A mandrel grips film rolls inside their cores with three jaws that move outward. This is the section of the mandrel that guides them.

Datum: the mandrel's axis and the middle of the jaws.
- The mandrel is 74 mm across; cores measure 76.2 mm. A tube behind and a nose in front each have an M60 x 2 socket, 38 mm deep, and their faces are 210 mm apart.
- Jaws: 12.2 mm thick and 178 mm long with round ends, 120 degrees apart; they move 4.9 mm outward.
- Two cones, up to 45 mm across, slide inside and are pulled backward with 2.8 kN. They need grease, 52 mm to each side of the middle.
- Over each end of the jaws goes a ring, 68 mm inside, 74 outside and 29.7 long, that holds their return springs.
- Bending at the rear joint: up to 420 N m, from a roll of 100 kg whose middle is 429 mm in front of it.
- 40 a year; cores scrape over it.

Three slots cut right through the wall, so what remains must be strong: tempered 42CrMo4, chromed against the scraping cores. It is turned first, then the slots are milled on an indexer.

The slots are 12.4 mm wide, 0.1 mm of play at each side of a jaw. Their round ends match the jaws' ends and take the thrust when the cones pull backward. The bore is 46 mm, so the cones slide free.

Both ends are stepped down to 67.9 mm for 29.8 mm, where the rings slip on. The slots run under them, so the rings also keep the jaws from falling out. Once tube and nose are screwed up on the M60 studs, the rings are trapped and need no fixing.

The weakest section is the relief behind the thread, 57 mm outside and 46 inside: 420 N m gives 40 MPa. Two M6 holes between the jaws take grease nipples, one over each cone.

The part in CadQuery (millimetres):

```python
"""Jaw body, its axis on z. The tube's face is at z = 0, the middle of the jaws at z = 105, and the nose's face at z = 210."""

import cadquery as cq

RELIEF_W = 4
MANDREL_D = 74
MANDREL_BORE = 46
BODY_L = 210
BODY_THREAD = 60
BODY_STUD = 35
JAW_AT = BODY_L / 2
JAW_L = 150
TONGUE_L = 14
SLEEVE_BORE = 68
SLEEVE_L = 29.7
JAW_T, JAW_ALL, JAW_PLAY = 12.2, JAW_L + 2 * TONGUE_L, 0.1  # ground flanks; the round ends of its tongues thrust on those of the slot
SLOT_W, SLOT_L = JAW_T + 2 * JAW_PLAY, JAW_ALL - JAW_T  # between the ends' centres
FLUSH_AT = 52
FLUSH_ANGLE = 60

seat, shoulder = SLEEVE_BORE - 0.1, SLEEVE_L + 0.1
end = [
    (MANDREL_BORE / 2, -BODY_STUD),
    (BODY_THREAD / 2 - 1.5, -BODY_STUD),
    (BODY_THREAD / 2, -BODY_STUD + 1.5),
    (BODY_THREAD / 2, -RELIEF_W),
    ((BODY_THREAD - 3) / 2, -RELIEF_W),
    ((BODY_THREAD - 3) / 2, 0),
    (seat / 2 - 0.5, 0),
    (seat / 2, 0.5),
    (seat / 2, shoulder),
    (MANDREL_D / 2 - 0.3, shoulder),
    (MANDREL_D / 2, shoulder + 0.3),
]
body = (
    cq.Workplane("XZ")
    .polyline(end + [(r, BODY_L - z) for r, z in end[::-1]])
    .close()
    .revolve(360, (0, 0), (0, 1))
)

slot = (
    cq.Workplane("YZ", origin=(0, 0, JAW_AT))
    .slot2D(SLOT_L + SLOT_W, SLOT_W, 90)
    .extrude(MANDREL_D)
)
for angle in (0, 120, 240):
    body = body.cut(slot.rotate((0, 0, 0), (0, 0, 1), angle))

flush = (
    cq.Workplane("YZ", origin=(0, 0, JAW_AT))
    .pushPoints([(0, -FLUSH_AT), (0, FLUSH_AT)])
    .circle(3)
    .extrude(MANDREL_D)
    .rotate((0, 0, 0), (0, 0, 1), FLUSH_ANGLE)
)

result = body.cut(flush)
```
